Two eyes inside a hand bell need joining so that the lower one, the clapper's, swings freely in every direction and can never come off.

Upper eye: 2.5 mm thick, 4 mm hole, countersunk on both sides to a 1 mm land, with 2 mm of metal below the hole. Lower eye: 4.4 mm thick, 6.4 mm hole, with 2.55 mm of metal above the hole. Both holes point the same way.

When the bell is set down, the clapper has to rise at least 5 mm from its hanging position before the eyes meet. Children may pull on it with 20 N. Neither eye can be opened, so your part has to go in after they are finished. Indoor air, sometimes humid; 5,000 a year.

A round ring lets both eyes slide and rock. Its inside diameter comes from the lift: 2 + 2.55 mm of metal plus 5 mm of travel makes 9.55 mm, so I take 11 mm. That gives about 6 mm of lift once the ring's curve rides on the edges of the eyes.

The wire is 2 mm S355 steel. A 20 N pull with the gap at the side bends the far side with 20 x 6.5 = 130 Nmm, or 166 MPa, under half the yield. At 1.5 mm it would be 390 MPa and the ring would start to open. Two millimetres also passes the 4 mm hole with room to rock.

The ring is bent open, at 7.5 mm mean radius, which leaves a gap of about 5.5 mm for the 4.4 mm eye. It is tumbled and zinc plated in that state, hooked through both eyes and pressed shut to 6.5 mm. The remaining gap of 0.2 mm is far too narrow for either eye to escape.

The part in FreeCAD (millimetres):

```python
"""Link. radius: larger while the link is open; its gap lies toward -x."""

import FreeCAD as App
import Part
from FreeCAD import Vector

WIRE_D, LINK_R = 2, 6.5
LINK_ANGLE = 358
radius = LINK_R

angle = LINK_ANGLE * LINK_R / radius
circle = Part.Circle(Vector(radius, 0, 0), Vector(0, 0, -1), WIRE_D / 2)
section = Part.Face(Part.Wire(circle.toShape()))
link = section.revolve(Vector(0, 0, 0), Vector(0, 1, 0), angle)
link = link.rotated(Vector(0, 0, 0), Vector(0, 1, 0), -angle / 2)
link = link.translated(Vector(LINK_R - radius, 0, 0))

result = link
Part.show(result)
```
